This base holds a robot arm for 100 kg loads to a dusty floor; 300 a year. In mm from the floor and the vertical turning axis, x forward: floor bolts M20 at (±280, ±215) and (±215, ±280), dowels 12 at (280, −280) and (−280, 280); reducer carrier 310 across at z 205, twelve M16 on 260 from 15°, under a turning 370 case; cable sleeve 90, flange 124, four M5 on 108 from 45°, at z 193; cable bracket, M6 at (42, −61) and (42, −83), under z 172; connector plate 196 × 106 at x −310, z 70, M5 at ±90, ±38; floor plate, four M5 on 506 from −8°, at z 10; stop lever on a 35 pin at (0, 266, 72), between M8 stops at (±121, 286.5, 131) facing inward, 25° up. It bears 7,840 N m twist from the reducer, 35 kN m tipping and 126 kN per stop.

Floor, reducer, lever and connector plate want faces in four directions, so I cast the base in ductile iron, upright on one core. At 300 a year a sand pattern pays.

The foot is 626 mm square and stands on four corner pads, 10 mm proud, so only these are milled where the foot meets the floor. Tipping toward a corner loads the worst bolt with 35,000 × 0.35 / 0.50 = 25 kN, well under an M20's preload.

A round neck, about 420 mm across, leads the twist down to the foot. Its deck is 33 mm thick between the machined faces, and the M16 screws come up through it from the hollow foot. The neck runs on above the deck to z 243, as a collar round the turning case.

A box at the back sinks the connector plate behind its rim. The two stop seats stand on tapered abutments, each with a 28 mm rib running back toward the neck, because 126 kN arrives there high above the foot. Four M20 threads in the foot take eyebolts, and a plugged way through the neck drains the reducer's grease. An M20 eyebolt's shank is 30 mm long, and through the plain 28 mm foot the robot would be set down on the shank ends, 2 mm off its pads. So each thread has a boss on top of the foot, 46 mm across and 5 mm high, and the shank ends 3 mm above the floor.

CAD program (CadQuery, mm):

```python
"""Base."""

from math import cos, radians, sin, tan
import cadquery as cq

STOCK = 4
DRAFT = 1.5  # the pattern shop fillets the inside corners of the castings by R5, which is not drawn
LEAD = 0.8  # lead-in chamfer of pilots and seats
BREAK = 0.5
BREAK_LAP = 1
NOTCH_WIDTH, NOTCH_DEPTH = 10, 4  # at zero, a flat gauge enters a notch on either side of each joint
PITCH = {3: 0.5, 4: 0.7, 5: 0.8, 6: 1, 8: 1.25, 10: 1.5, 12: 1.75, 16: 2, 20: 2.5, 24: 3}
TAP_DRILL = {3: 2.5, 4: 3.3, 5: 4.2, 6: 5, 8: 6.8, 10: 8.5, 12: 10.2, 16: 14, 20: 17.5, 24: 21}
PLUG_PITCH, PLUG_HEIGHT = {8: 1, 12: 1.5}, {8: 8, 12: 10}  # taper plugs DIN 906
CLEARANCE = {3: 3.4, 4: 4.5, 5: 5.5, 6: 6.6, 8: 9, 10: 11, 12: 13.5, 16: 17.5, 20: 22}
DRILL_POINT = 140
RUN_OUT = 2.5
O, X, Y, Z = cq.Vector(0, 0, 0), cq.Vector(1, 0, 0), cq.Vector(0, 1, 0), cq.Vector(0, 0, 1)


def facing(at, axis, across=None):
    return cq.Plane(origin=at, xDir=across or (Y if abs(axis.x) > 0.9 else X), normal=axis)


def level(z):
    return facing((0, 0, z), Z)


def spaced(count, first=0):
    return tuple(first + 360 * k / count for k in range(count))


def polar(radius, angle):
    return radius * cos(radians(angle)), radius * sin(radians(angle))


def rising(angle):
    """The direction that rises from +x by an angle."""
    return cq.Vector(cos(radians(angle)), 0, sin(radians(angle)))


def circle_of(diameter, angles):
    return tuple(polar(diameter / 2, a) for a in angles)


def corners(x, y):
    return (x, y), (-x, y), (-x, -y), (x, -y)


REDUCER_1_CARRIER, REDUCER_1_BODY = 310, 370
REDUCER_1_CARRIER_M, REDUCER_1_CARRIER_HOLES = 16, circle_of(260, spaced(12, 15))
SLEEVE_1 = 90
FOOT, FOOT_TOP, PAD, PAD_HEIGHT = 626, 28, 146, 10
NECK_R, NECK_TOP, BELL_R = 210, 243, 266
DECK_UNDER, DECK_TOP = 172, 205
BOX_X, BOX_HALF, BOX_TOP, BOX_DRAFT = -336, 110, 132, 1
PANEL_X = -310
PANEL_Z = 70
PANEL_SIZE = (196, 106)
PANEL_WINDOW = (160, 86, 6)
PANEL_SCREWS = [(y, PANEL_Z + z) for y, z in corners(90, 38)]
FLOOR_HOLES, FLOOR_SPOT_FACE = corners(280, 215) + corners(215, 280), 42  # for M20
FLOOR_DOWELS = ((280, -280), (-280, 280))
BASE_EYEBOLTS, EYEBOLT_TOP = corners(232, 232), FOOT_TOP + 5  # four of M20 lift the folded robot; their shanks of 30 end above the floor
SLEEVE_1_FLANGE, SLEEVE_1_SINK, SLEEVE_1_SCREWS = 124, 12, circle_of(108, spaced(4, 45))
FLOOR_PLATE_SCREWS = circle_of(506, spaced(4, 8))
BASE_PLUG_Z = 189
LONG_CUP_LENGTH = 54
STOP_PLATE = 3
STOP_PAD_T = 3
LONG_STOP = LONG_CUP_LENGTH + STOP_PLATE + STOP_PAD_T
LEVER_Y = 266
LEVER_Z = 72
LEVER_T = 40
LEVER_WIDTH = 50
LEVER_HUB = 68
LEVER_SWING = 25
LEVER_PLAY = 0.5
LEVER_PIN_D = 35
LEVER_PAD_AT = 105
LEVER_MIDDLE = cq.Vector(0, LEVER_Y + LEVER_PLAY + LEVER_T / 2, LEVER_Z)
BASE_STOPS = [facing(LEVER_MIDDLE + along * LEVER_PAD_AT - out * (LEVER_WIDTH / 2 + LONG_STOP), out, along)
              for along, out in ((rising(90 - LEVER_SWING), rising(180 - LEVER_SWING)), (rising(90 + LEVER_SWING), rising(LEVER_SWING)))]


def beside_lever(z, offset):
    """The x, at a height, of a line that runs at an offset beside the tipped lever."""
    return (z - LEVER_Z) * tan(radians(LEVER_SWING)) + offset / cos(radians(LEVER_SWING))


CLAMP_LIFT = 4
RISER_OFFSET = 72
BASE_BRACKET_HOLES = ((-28, 11), (-28, -11))
RISER_LIFT = (21 - 0.5) / 2 + CLAMP_LIFT
AT_BASE_BRACKET, AT_FLOOR_PLATE = facing((RISER_LIFT, -RISER_OFFSET, DECK_UNDER), -Z, -X), facing((0, 0, PAD_HEIGHT), -Z)


def rounded(plane, points):
    """A closed outline round corners (x, y) or (x, y, radius)."""
    spots, outline = [cq.Vector(*p[:2]) for p in points], cq.Workplane(plane)
    for k, corner in enumerate(spots):
        radius = points[k][2] if len(points[k]) > 2 else 0
        start = corner
        if radius:
            back, ahead = (spots[k - 1] - corner).normalized(), (spots[(k + 1) % len(spots)] - corner).normalized()
            half = back.getAngle(ahead) / 2
            start, end = corner + back * (radius / tan(half)), corner + ahead * (radius / tan(half))
            middle = corner + (back + ahead).normalized() * (radius / sin(half) - radius)
        outline = outline.lineTo(start.x, start.y) if k else outline.moveTo(start.x, start.y)
        if radius:
            outline = outline.threePointArc((middle.x, middle.y), (end.x, end.y))
    return outline.close()


def oblong(plane, length, width, radius, x=0, y=0):
    return rounded(plane, [(x + u, y + v, radius) for u, v in corners(length / 2, width / 2)])


def loft(*sections):
    return cq.Solid.makeLoft([section.val() for section in sections])


def flared(length, width, radius, *levels):
    """An oblong block whose outline grows by an amount at each height (height, amount)."""
    return loft(*[oblong(level(z), length + 2 * by, width + 2 * by, radius + by) for z, by in levels])


def turned(points, plane):
    """A profile of corners (radius, height) or (radius, height, blend), revolved about the plane's z."""
    return rounded("XZ", points).revolve(360, (0, 0, 0), (0, 1, 0)).val().moved(cq.Location(plane))


def seat(plane, d, depth, lead=0):
    """A round face or bore whose floor is the plane. With a lead-in it is a fit."""
    r = d / 2
    mouth = [(r, depth - lead), (r + lead, depth)] if lead else [(r, depth)]
    return turned([(0, 0), (r, 0), *mouth, (0, depth)], plane)


def pocket(plane, length, width, depth, radius=11):
    """An oblong face or recess whose floor is the plane."""
    return oblong(plane, length, width, radius).extrude(depth).val()


def mouths(plane, d, points=((0, 0),)):
    """Chamfers on holes that open in the plane."""
    r, low = d / 2 + BREAK, BREAK + 0.2
    profile = [(0, -low), (r - low, -low), (r + BREAK_LAP, BREAK_LAP), (0, BREAK_LAP)]
    return [turned(profile, facing(plane.toWorldCoords(p), plane.zDir)) for p in points]


def holes(plane, points, d, depth, m=0, thread=0):
    """Holes down from the plane: drilled, reamed or tapped."""
    r = d / 2
    tip = r / tan(radians(DRILL_POINT / 2))
    mouth = [(r, -thread), (m / 2, -thread), (m / 2, 3)] if m else [(r, 3)]
    profile = [(0, -depth - tip), (r, -depth), *mouth, (0, 3)]
    return [turned(profile, facing(plane.toWorldCoords(p), plane.zDir)) for p in points]


def tapped(plane, points, m, thread):
    return holes(plane, points, TAP_DRILL[m], thread + RUN_OUT * PITCH[m], m, thread)


def grease_port(plane, m, depth):
    """A way for grease. The thread for its taper plug ends in the wall."""
    pitch = PLUG_PITCH[m]
    return holes(plane, [(0, 0)], m - pitch, depth, m, PLUG_HEIGHT[m] + 2 * pitch)


def through(plane, points, m, depth):
    return holes(plane, points, CLEARANCE[m], depth + 1)


# foot plate
base = oblong(level(PAD_HEIGHT), FOOT, FOOT, 22).extrude(FOOT_TOP - PAD_HEIGHT, taper=DRAFT).faces(">Z").edges().fillet(4)

# foot pads, with draft and a chamfer round the floor face
PAD_PLACES = corners((FOOT - PAD) / 2 - 1, (FOOT - PAD) / 2 - 1)
pad_draft = PAD_HEIGHT * tan(radians(DRAFT))
foot_pad = flared(PAD, PAD, 21, (0, -pad_draft), (PAD_HEIGHT, 0)).intersect(
    flared(PAD, PAD, 21, (0, -pad_draft - BREAK), (PAD_HEIGHT, PAD_HEIGHT - pad_draft - BREAK)))
for x, y in PAD_PLACES:
    base = base.union(cq.Workplane(obj=foot_pad.moved(cq.Location(cq.Vector(x, y, 0)))))

for x, y in BASE_EYEBOLTS:  # bosses under the eyebolts' collars
    base = base.union(cq.Workplane(obj=turned([(0, 20), (23.4, 20), (23, EYEBOLT_TOP, 2), (0, EYEBOLT_TOP)], facing((x, y, 0), Z))))

# bell and neck
bell = turned([(0, 20), (BELL_R + 12, 20), (BELL_R + 12, FOOT_TOP - 1), (BELL_R, FOOT_TOP + 1, 6), (BELL_R - 1, 54, 12), (NECK_R + 2, 150, 50), (NECK_R, 216, 2),
               (NECK_R - 3, 220, 2), (NECK_R - 4, NECK_TOP + STOCK), (0, NECK_TOP + STOCK)], facing(O, Z, Y))
base = base.union(cq.Workplane(obj=bell))

# connector box
box = oblong(level(PAD_HEIGHT), 170, 2 * BOX_HALF + 6, 10, BOX_X + 85).extrude(BOX_TOP - PAD_HEIGHT, taper=BOX_DRAFT).faces(">Z").edges().fillet(5)
base = base.union(box)

# boss and its rib
base = base.union(cq.Workplane(obj=turned([(0, 20), (26, 20), (18, 80, 10), (0, 80)], facing((254, 0, 0), Z))))
base = base.union(cq.Workplane(obj=loft(oblong(level(20), 80, 30, 8, 266), oblong(level(70), 40, 22, 8, 254))))

# the stop lever's boss and the abutments of its pads
base = base.union(oblong(level(20), 72, 72, 8, 0, LEVER_Y - 30).extrude(LEVER_Z + 16, taper=DRAFT).faces(">Z").edges().fillet(4))
for side in (1, -1):
    sections = []
    for z, back, inner, rim in ((20, 186, 259, 312), (162, 166, 262, 310)):
        front = beside_lever(z, LEVER_WIDTH / 2 + LONG_STOP)
        sections.append(rounded(level(z), [(side * x, y, 3) for x, y in ((front, inner), (back, inner), (back, rim), (front, rim))]))
    base = base.union(cq.Workplane(obj=loft(*sections)))
    base = base.union(oblong(level(20), 28, 170, 6, side * 148, 195).extrude(136, taper=DRAFT))

# the room inside
room = turned([(0, 0), (230, 0), (228, 50, 20), (175, 140, 30), (173, DECK_UNDER - STOCK, 12), (36, DECK_UNDER - STOCK), (36, DECK_TOP + STOCK + 1),
               (184, DECK_TOP + STOCK + 5, 5), (185, NECK_TOP + 10), (0, NECK_TOP + 10)], facing(O, Z, Y))
window = oblong(facing((BOX_X - 10, 0, PANEL_Z), X), *PANEL_WINDOW).extrude(220)
base = base.cut(cq.Workplane(obj=room).union(window))

AT_R1 = level(DECK_TOP)
AT_SLEEVE = level(DECK_TOP - SLEEVE_1_SINK)
AT_PANEL = facing((PANEL_X, 0, 0), -X, -Y)  # reads as (-y, z)
AT_BASE_PLUG, AT_LEVER_PIN = facing((0, 3 - NECK_R, BASE_PLUG_Z), -Y), facing((0, LEVER_Y, LEVER_Z), Y, Z)
BOX_FACE = facing((BOX_X + (PANEL_Z - PAD_HEIGHT) * tan(radians(BOX_DRAFT)), 0, PANEL_Z), rising(180 - BOX_DRAFT))
PANEL_RECESS = (PANEL_SIZE[0] + 4, PANEL_SIZE[1] + 4)
RIM_R = NECK_R - 4
BASE_CUTS = [
    # floor bolts and eyebolts, from below
    *mouths(facing(O, -Z), CLEARANCE[20], FLOOR_HOLES),
    *mouths(facing(O, -Z), 20, BASE_EYEBOLTS),
    # deck underside
    seat(facing((0, 0, DECK_UNDER), -Z), 296, STOCK + 1),
    # cable bracket and floor plate
    *tapped(AT_BASE_BRACKET, BASE_BRACKET_HOLES, 6, 13),
    *tapped(AT_FLOOR_PLATE, FLOOR_PLATE_SCREWS, 5, 8),
    # neck top and its chamfers
    seat(level(NECK_TOP), 2 * NECK_R, STOCK + 1),
    turned([(RIM_R + BREAK_LAP, -BREAK - BREAK_LAP), (RIM_R + BREAK + 3 * BREAK_LAP, BREAK_LAP), (RIM_R - BREAK - BREAK_LAP, BREAK_LAP)], level(NECK_TOP)),
    *mouths(level(NECK_TOP), REDUCER_1_BODY + 8),
    # room for the reducer case, carrier pilot and carrier screws
    seat(level(DECK_TOP + 5), REDUCER_1_BODY + 8, NECK_TOP - DECK_TOP - 5),
    seat(AT_R1, REDUCER_1_CARRIER, 5, LEAD),
    *through(AT_R1, REDUCER_1_CARRIER_HOLES, REDUCER_1_CARRIER_M, DECK_TOP - DECK_UNDER),
    # sleeve flange recess, pilot and screws
    seat(AT_SLEEVE, SLEEVE_1_FLANGE + 2, SLEEVE_1_SINK),
    seat(level(DECK_UNDER - 1), SLEEVE_1, DECK_TOP - SLEEVE_1_SINK - DECK_UNDER + 1, LEAD),
    *tapped(AT_SLEEVE, SLEEVE_1_SCREWS, 5, 10),
    # grease groove and grease way
    pocket(facing((0, -80, DECK_TOP - 6), Z, Y), 52, 22, 6, 10),
    *holes(AT_R1, [(0, -100)], 8.5, DECK_TOP - BASE_PLUG_Z),
    # zero notch
    pocket(facing((12 - NECK_R, 0, NECK_TOP - NOTCH_DEPTH), Z, X), 36, NOTCH_WIDTH, NOTCH_DEPTH + 1, NOTCH_WIDTH / 2 - 0.5),
    # floor bolts, their spot faces and floor dowels
    *[seat(facing((x, y, FOOT_TOP - 2), Z), FLOOR_SPOT_FACE, 4) for x, y in FLOOR_HOLES],
    *mouths(level(FOOT_TOP), FLOOR_SPOT_FACE, FLOOR_HOLES),
    *through(level(FOOT_TOP - 2), FLOOR_HOLES, 20, FOOT_TOP - 2),
    *mouths(level(FOOT_TOP - 2), CLEARANCE[20], FLOOR_HOLES),
    *holes(level(FOOT_TOP), FLOOR_DOWELS, 12, FOOT_TOP + 3),
    *mouths(level(FOOT_TOP), 12, FLOOR_DOWELS),
    # connector plate recess, its chamfer and screws
    pocket(facing((PANEL_X, 0, PANEL_Z), -X), *PANEL_RECESS, 30),
    flared(*PANEL_RECESS, 11, (-BREAK - 0.2, -0.2), (BREAK_LAP, BREAK + BREAK_LAP)).moved(cq.Location(BOX_FACE)),
    *tapped(AT_PANEL, PANEL_SCREWS, 5, 12),
    # plug spot face and grease drain
    seat(AT_BASE_PLUG, 24, 6),
    *grease_port(AT_BASE_PLUG, 12, 110),
    # lever face, room for the lever and lever pin bore
    seat(AT_LEVER_PIN, LEVER_HUB + 10, 8),
    pocket(facing((0, LEVER_Y, LEVER_Z + 20), Y), 90, 50, 8),
    seat(facing((0, LEVER_Y - 60, LEVER_Z), Y, Z), LEVER_PIN_D, 60, LEAD)]
BASE_JIG = [
    # eyebolts
    *tapped(level(EYEBOLT_TOP), BASE_EYEBOLTS, 20, EYEBOLT_TOP + 5),
    *mouths(level(EYEBOLT_TOP), 20, BASE_EYEBOLTS),
    # stop cups
    *[hole for stop in BASE_STOPS for hole in tapped(stop, [(0, 0)], 8, 18)]]

result = cq.Workplane(obj=base.val().cut(*BASE_CUTS, *BASE_JIG))
```
